- Closes the gap at the side of a drone's body, between two plates that clamp the arms, and gives a small USB board something to screw into.
- Datum: body centre; z = 0 on the lower plate's top face; mm.
- The arms hold the plates 8.0 apart and must stay the only thing clamped.
- Both plates end at x = 40.5 and have 3 mm holes at (37, ±15). The lower one is 2.5 thick, and its edge gets knocked.
- Arms bound the gap at y = ±20; motor wires reach x = 31.
- The board's 2.2 mm screws come down through the upper plate at (36.3, ±6.8) and end 6 below its underside.
- Load: a USB plug pushed in by hand.
- One piece must serve both sides, turned half round. 600 a year.

This is a light block with pegs and lips, needed 600 times a year. Sintered PA12 makes it without a mould or supports and takes thread-forming screws.

It fills x = 32 to 42 and y = ±19.8, clear of wires and arms. It is 7.7 mm thick in the 8 mm gap, so the plates close on the arms and not on the filler. Four tapered pegs, 2.7 mm at the root and 2 mm at the tip, find the plates' holes by themselves and hold it without screws.

Two lips, 1.35 mm thick, hang down over the lower plate's edge and take the knocks there. They stand 0.15 mm off it, which covers the play of a sintered piece. Two 1.8 mm pilot holes run right through for the board's screws. The shape is symmetrical about y = 0, so the same piece fits the other side.

The model, in CadQuery:

```python
"""Side filler. Here z = 0 is the ground under the drone's feet: the lower plate's top face, the brief's z = 0, lies at z = 69 (ARM_LOW)."""

import cadquery as cq

PLATE = 2.5  # thickness of the lower plate
ARM_T = 8
ARM_Z = 73  # middle plane of the arms
ARM_LOW, ARM_TOP = ARM_Z - ARM_T / 2, ARM_Z + ARM_T / 2
BELLY = ARM_LOW - PLATE
TAPPING_PILOT = 1.8
PEG_D = 2.7
PEG_TIP = 2
PEG_H = 2
FIT = 0.15  # play of a printed piece
BODY_HALF = 40.5
FILLER = [(42, 19.8), (32, 19.8)]
FILLER_PEG = (37, 15)
FILLER_LOW = ARM_LOW + 2 * FIT  # thinner than the arms, so that the plates clamp these
FILLER_LIP = [(9, FILLER_LOW), (11.5, BELLY), (19.8, BELLY), (19.8, FILLER_LOW)]  # (y, z)
USB_SCREW = (36.3, 6.8)


def across(side):
    """The same points mirrored about y = 0, walked the other way."""
    return [(x, -y) for x, y in reversed(side)]


def peg(x, y, z, up):
    """A tapered peg on the face at z; up is 1 or -1."""
    return cq.Workplane(
        obj=cq.Solid.makeCone(PEG_D / 2, PEG_TIP / 2, PEG_H, cq.Vector(x, y, z), cq.Vector(0, 0, up))
    )


filler = (
    cq.Workplane("XY", origin=(0, 0, FILLER_LOW))
    .polyline([*FILLER, *across(FILLER)])
    .close()
    .extrude(ARM_TOP - FILLER_LOW)
    .faces(">Z")
    .workplane(origin=(0, 0, ARM_TOP))
    .pushPoints([(USB_SCREW[0], side * USB_SCREW[1]) for side in (1, -1)])
    .hole(TAPPING_PILOT)
)

lip = (
    cq.Workplane("YZ", origin=(BODY_HALF + FIT, 0, 0))
    .polyline(FILLER_LIP)
    .close()
    .extrude(FILLER[0][0] - BODY_HALF - FIT)
)
filler = filler.union(lip).union(lip.mirror("XZ"))

x, y = FILLER_PEG
for side in (1, -1):
    filler = filler.union(peg(x, side * y, ARM_TOP, 1)).union(peg(x, side * y, FILLER_LOW, -1))

result = filler
```
